- Hood over the electronics bay of a crop-spraying drone; keeps spray, washing water and sun off.
- Datum: its rim plane, z = 0, 1.4 mm above the deck; x forward from the body's centre.
- Fixing: four 8.6 mm seats with M4 inserts at (124, ±128) and (282, ±120).
- Seal: foam strip, 7 mm wide, squeezed under the rim.
- Inside: a plate 106 × 98 mm, centred at x = 214, with electronics up to z = 50.
- Behind: a tank that lifts straight up. Its front is at x = 125 out to y = ±76, then falls back by 18°.
- Outlets on top for aerials and cables: one grommet (30 mm hole, 2 mm panel) and five plugs (6 mm holes, 2.5 mm panel).
- The deck is glass-filled nylon and shrinks differently.
- 1,000 a year.

Sun and weather decide the material: ASA keeps its colour and toughness outdoors. One injection moulding with a 2.5 mm wall gives the whole hood, 112 mm high without its pads.

The front and sides are flat facets that lean inward by 16° to 22°, and the back leans by 3° to 9°, which sheds water and lets the mould draw freely. The back is scooped round the tank, from x = 137 in the middle to about 115 at the sides, so the tank can come up past it.

At each screw the hood is cut back to a 3 mm ear, so a short screw does. The holes are 5 mm for M4, which takes up the difference in shrinkage. Inside corners have a 1.25 mm radius.

The large grommet's seat is recessed to leave its 2 mm panel. Two plugs sit on pads raised 4 mm, ready for aerials. Behind the middle of the front rim, a land inside gives the foam something to seal on where it is notched round the gate.

The model, in CadQuery:

```python
"""Cover."""

import math
import cadquery as cq

COVER_WALL, COVER_HEIGHT, COVER_CORNER = 2.5, 112, 22
COVER_COVE = COVER_WALL / 2  # in its inside corners
COVER_FRONT = ((292, 0, 0), 0, 22)
COVER_CHEEK = ((291, 127, 0), 55.5, 20)
COVER_FLANK = ((114, 134, 0), 143, 16)
COVER_BACK = ((114, 0, 0), 180, 9)
COVER_BROW = ((192, 0, COVER_HEIGHT), 0, 55.5)
COVER_BEAK = ((222, 0, COVER_HEIGHT), 22, 33)
COVER_SCOOP = [((137, 0, 0), 180, 3), ((137, 45, 0), 195, 5)]
COVER_SCREWS = [(x, s * y) for x, y in ((124, 128), (282, 120)) for s in (1, -1)]
COVER_SCREW_HOLE = 5  # the screws float, as cover and deck shrink unlike
GATE_LAND = (5, 24)
COVER_POCKET, COVER_EAR, COVER_POCKET_BEARINGS = 15, 3, (165, -165, 28, -28)
COVER_PADS, COVER_PAD = [(173, s * 118) for s in (1, -1)], (26, 4)
COVER_PLUGS, PLUG_HOLE = [(204, 13), (213, 0), (204, -13)], 6
COVER_GROMMET_X, COVER_GROMMET = 165, (30, 2, 24, 37, 2.2)  # hole, panel, bore, diameter and thickness of the flanges


def lean(degrees):
    return math.tan(math.radians(degrees))


def post(d, x, y, top, height, draft):
    """A round feature hanging from its top that widens downward."""
    return cq.Solid.makeCone(d / 2, d / 2 + height * lean(draft), height, cq.Vector(x, y, top), cq.Vector(0, 0, -1))


def oblong(length, width, radius):
    """A rounded oblong."""
    return cq.Sketch().rect(length, width).vertices().fillet(radius)


def grown(size, by):
    return size[0] + 2 * by, size[1] + 2 * by, *(radius + by for radius in size[2:])


def pad(size, z, height, draft):
    """A rounded oblong standing on z that widens upward."""
    foot = oblong(*size)
    head = oblong(*grown(size, height * lean(draft)))
    return (
        cq.Workplane("XY", origin=(0, 0, z))
        .placeSketch(foot, head.moved(cq.Location(cq.Vector(0, 0, height))))
        .loft()
    )


def facet(point, bearing, rise, side=1, inset=0):
    """All that lies beyond a leaning plane."""
    b, r = math.radians(bearing), math.radians(rise)
    normal = cq.Vector(math.cos(r) * math.cos(b), side * math.cos(r) * math.sin(b), math.sin(r))
    origin = cq.Vector(point[0], side * point[1], point[2]) - normal * inset
    return cq.Workplane(cq.Plane(origin, None, normal)).rect(3000, 3000).extrude(1500)


def both_sides(facets, inset=0):
    return [facet(*f, side, inset) for f in facets for side in ((1,) if f[1] % 180 == 0 else (1, -1))]


def slab(height):
    return cq.Workplane("XY").box(900, 900, height, centered=(True, True, False))


def faceted(facets, height):
    """What is left of a slab when the facets are cut off."""
    block = slab(height)
    for beyond in facets:
        block = block.cut(beyond)
    return block


def wedge(facets, height):
    """The part of a slab that lies beyond all the facets."""
    block = slab(height)
    for beyond in facets:
        block = block.intersect(beyond)
    return block


def cover_form(inset=0, cove=0):
    """The faceted hood, solid; with an inset, the room under it, whose corners a cove rounds."""
    top, back = COVER_HEIGHT - inset, [] if cove else [COVER_BACK]  # inside, the cove takes the place of the narrow back facet
    hood = faceted(both_sides([COVER_FRONT, COVER_CHEEK, COVER_FLANK, *back], inset), top)
    hood = (
        hood.edges()
        .filter(lambda e: abs(e.Center().y) > 165 and 1 < e.Center().z < top - 1)
        .fillet(COVER_CORNER - inset)
    )
    for side in (1, -1):  # the brow slopes away on both sides of the beak
        hood = hood.cut(wedge([facet(*COVER_BROW, side, inset), facet(*COVER_BEAK, side, inset)], top + 1))
    hood = hood.cut(wedge(both_sides(COVER_SCOOP, inset), top + 1))

    pocket = pad(
        grown((40 + COVER_POCKET, COVER_POCKET, COVER_POCKET / 2 - 0.5), inset),
        COVER_EAR - inset - bool(inset),
        COVER_HEIGHT,
        1,
    ).translate((20, 0, 0))
    for (x, y), bearing in zip(COVER_SCREWS, COVER_POCKET_BEARINGS):
        hood = hood.cut(pocket.rotate((0, 0, 0), (0, 0, 1), bearing).translate((x, y, 0)))
    if cove:
        hood = hood.edges().filter(lambda e: e.Center().z > 0.1).fillet(cove)

    for x, y in COVER_PADS:
        hood = hood.union(post(COVER_PAD[0] - 4 - 2 * inset, x, y, top + COVER_PAD[1], COVER_PAD[1], 25))
    if cove:
        hood = hood.edges(">Z").fillet(cove)
    return hood


def cover_room():
    depth, width = GATE_LAND
    land = pad((2 * depth, width, 2), 0, 2 * depth, 1).translate(COVER_FRONT[0])
    return cover_form(COVER_WALL, COVER_COVE).cut(land)


def cover_outside():
    ear = cq.Workplane("XY", origin=(0, 0, COVER_EAR))
    roof = cq.Workplane("XY", origin=(0, 0, COVER_HEIGHT))
    pads = cq.Workplane("XY", origin=(0, 0, COVER_HEIGHT + COVER_PAD[1]))
    return (
        cover_form()
        .copyWorkplane(ear)
        .pushPoints(COVER_SCREWS)
        .hole(COVER_SCREW_HOLE, COVER_EAR)
        .copyWorkplane(roof)
        .pushPoints(COVER_PLUGS)
        .hole(PLUG_HOLE, COVER_WALL)
        .copyWorkplane(pads)
        .pushPoints(COVER_PADS)
        .hole(PLUG_HOLE, COVER_WALL)
        .copyWorkplane(roof)
        .pushPoints([(COVER_GROMMET_X, 0)])
        .cboreHole(COVER_GROMMET[0], COVER_GROMMET[3] + 1, COVER_WALL - COVER_GROMMET[1], COVER_WALL)
    )


outside = cover_outside()
room = cover_room()

result = outside.cut(room)
```
